The front of a waterproof camera head needs a part that holds its window and four lamps. From the lens axis and the part's own rear face, in mm: the lens is 45 across and reaches 1 into the part; the window is a glass disc 58 × 2 on an O-ring 52 × 1.5, and crews must be able to change it from outside. The lamp optics are 20.9 across in front and 22.6 behind, the step lying 5 from the rear face, and stand at (±46.3, ±12.3), two to a board, which is 22.5 wide and reaches 1.1 into the part. Clear silicone seals the optics into the part. The housing's front, 1 behind the part with a sponge gasket between, is 124 wide and 71 high with sloping corners, and M3 screws come through it at (±55.5, 0). It works in spray at 5 to 45 °C and should not throw lamp light back into the lens; 40 a year.

Sealing a window and carrying its thread calls for stiff metal, so the plate is 10 mm 6061-T6, milled on both sides, with the window's seat and thread turned. Black anodising keeps stray light down.

The bore steps outward toward the front. The O-ring lies in a 1.2 mm gap under the glass, squeezed by a fifth, and the glass floats 0.25 mm above its ledge, so no metal touches its back. In front, an M60 × 1 thread, 4.6 mm long, takes a screwed ring, and a scratched window comes out without taking the head apart.

Each pair of optics shares one pocket from behind, 5 mm deep and 22.8 mm wide, whose floor stops their steps. The 21 mm holes bring them flush with the front. Between each pair a boss is left for an M3 thread, 7 mm deep and blind, so no screw breaks the wet face. The outline follows the housing's, with a 1.5 mm chamfer.

The model, in build123d:

```python
"""Face plate."""

import math
from typing import NamedTuple
from build123d import *

Z = Vector(0, 0, 1)
SIDES = (1, -1)  # left, right
ORIGIN = ((0, 0),)
PITCH = {2: 0.4, 2.5: 0.45, 3: 0.5, 4: 0.7, 5: 0.8, 6: 1, 8: 1.25, 10: 1.5}


class Holes(NamedTuple):
    """Like holes: their mouths, the way in, and what a drill, tap or countersink leaves."""

    at: list
    along: Vector
    d: float
    depth: float
    thread: float = 0
    pitch: float = 0
    sink: float = 0
    through: bool = True


def tapped(at, along, m, length, through=False, pitch=None):
    pitch = pitch or PITCH[m]
    return Holes(at, along, m, length if through else length + 2 * pitch, length, pitch, through=through)


def level(points, z):
    return [(x, y, z) for x, y in points]


def corners(dx, dy, x=0, y=0):
    return [(x + i * dx, y + j * dy) for j in (-1, 1) for i in SIDES]


def polar(r, angle):
    return (r * math.cos(math.radians(angle)), r * math.sin(math.radians(angle)))


def rod(d, z0, z1, at=ORIGIN, on=Plane.XY, mode=Mode.ADD):
    with Locations(on.offset(z0)), Locations(*at):
        Cylinder(d / 2, z1 - z0, align=(Align.CENTER, Align.CENTER, Align.MIN), mode=mode)


def bore(d, z0, z1, at=ORIGIN, on=Plane.XY):
    rod(d, z0, z1, at, on, Mode.SUBTRACT)


def slab(sketch, z0, z1, on=Plane.XY, mode=Mode.ADD):
    extrude(on.offset(z0) * sketch, z1 - z0, dir=on.z_dir, mode=mode)


def pocket(sketch, z0, z1, on=Plane.XY):
    slab(sketch, z0, z1, on, Mode.SUBTRACT)


def drill(*patterns):
    for h in patterns:
        with Locations(*[Plane(p, z_dir=h.along) for p in h.at]):
            deep = dict(align=(Align.CENTER, Align.CENTER, Align.MIN), mode=Mode.SUBTRACT)
            Cylinder(h.d / 2, h.thread or h.depth, **deep)
            if 0 < h.thread < h.depth:
                Cylinder((h.d - h.pitch) / 2, h.depth, **deep)
            if h.sink:
                Cone(h.sink / 2, h.d / 2, (h.sink - h.d) / 2, **deep)


def turned(*outline, mode=Mode.ADD):
    """A body of revolution about z from (diameter, z) corners."""
    revolve(Plane.XZ * shape(*[(d / 2, z) for d, z in outline]), Axis.Z, mode=mode)


def shape(*outline):
    """A polygon whose corners are (x, y) or (x, y, radius)."""
    with BuildSketch(mode=Mode.PRIVATE) as s:
        Polygon(*[p[:2] for p in outline], align=None)
        for x, y, r in (p for p in outline if len(p) == 3):
            fillet(s.vertices().sort_by_distance((x, y, 0))[0], r)
    return s.sketch


def both_sides(*half):
    """The corners of an outline from those on its +x side."""
    return [*half, *[(-p[0], *p[1:]) for p in reversed(half)]]


def wrap(circles, out=0):
    """The outline of a band round (x, y, radius) circles, counter-clockwise."""
    turns = leaving(circles)
    with BuildSketch(mode=Mode.PRIVATE) as s:
        with BuildLine():
            for k, (x, y, r) in enumerate(circles):
                arc = CenterArc((x, y), r + out, turns[k - 1], (turns[k] - turns[k - 1]) % 360)
                x, y, r = circles[(k + 1) % len(circles)]
                Line(arc @ 1, Vector(x, y) + Vector(polar(r + out, turns[k])))
        make_face()
    return s.sketch


def leaving(circles):
    """The angle at which such a band leaves each circle."""
    pairs = zip(circles, circles[1:] + circles[:1])
    return [math.degrees(math.atan2(b[1] - a[1], b[0] - a[0]) - math.acos((a[2] - b[2]) / math.dist(a[:2], b[:2]))) for a, b in pairs]


def rim_at(part, z):
    return part.edges().filter_by_position(Axis.Z, z - 0.01, z + 0.01)


def groove(d, z0, z1, to):
    turned((d, z0), (to, z0), (to, z1), (d, z1), mode=Mode.SUBTRACT)


HEAD_HALF_H = 35.5
FACE_T = 10
HEAD_HALF_W = 62
LAMP_X, LAMP_Y, LAMP_D = 46.3, 12.3, 21
LAMP_SEAT, LAMP_FLANGE = 5, 22.8
FACE_BOLTS = [(s * 55.5, 0) for s in SIDES]


def face_outline():
    return shape(*both_sides((28, -HEAD_HALF_H, 30), (HEAD_HALF_W, -20, 14), (HEAD_HALF_W, 20, 14), (28, HEAD_HALF_H, 30)))


LAMPS = corners(LAMP_X, LAMP_Y)
FACE_CHAMFER, RING_THREAD, SEAL_SEAT, WINDOW_Z, THREAD_END = 1.5, 60, 1.2, 2.4, 5.4
WINDOW_LEDGE = WINDOW_Z - 0.25  # the window floats on its O-ring
FACE_RELIEF = (RING_THREAD + 0.4, THREAD_END - 2, THREAD_END)
FACE_BORE = [(50, 0), (50, SEAL_SEAT), (55.2, SEAL_SEAT), (55.2, WINDOW_LEDGE), (58.2, WINDOW_LEDGE), (58.2, FACE_RELIEF[1]), (RING_THREAD, FACE_RELIEF[1]), (RING_THREAD, FACE_T)]  # M60 x 1
FACE_HOLES = tapped(level(FACE_BOLTS, 0), Z, 3, 7)


def lamp_outline(side, r, boss):
    """A lamp board, or its pocket, which clears the screw between the two optics."""
    with BuildSketch() as s:
        add(wrap([(side * LAMP_X, -LAMP_Y, r), (side * LAMP_X, LAMP_Y, r)]))
        with Locations(*FACE_BOLTS):
            Circle(boss, mode=Mode.SUBTRACT)
        fillet([v for v in s.vertices() if abs(v.Y) < boss], 1.6)
    return s.sketch


with BuildPart() as p:
    slab(face_outline(), 0, FACE_T)
    chamfer(rim_at(p, FACE_T), FACE_CHAMFER)
    turned((0, 0), *FACE_BORE, (0, FACE_T), mode=Mode.SUBTRACT)
    groove(*FACE_RELIEF, 50)
    for s in SIDES:
        pocket(lamp_outline(s, LAMP_FLANGE / 2, 3.3), 0, LAMP_SEAT)
    bore(LAMP_D, 0, FACE_T, LAMPS)
    drill(FACE_HOLES)

result = p.part
```
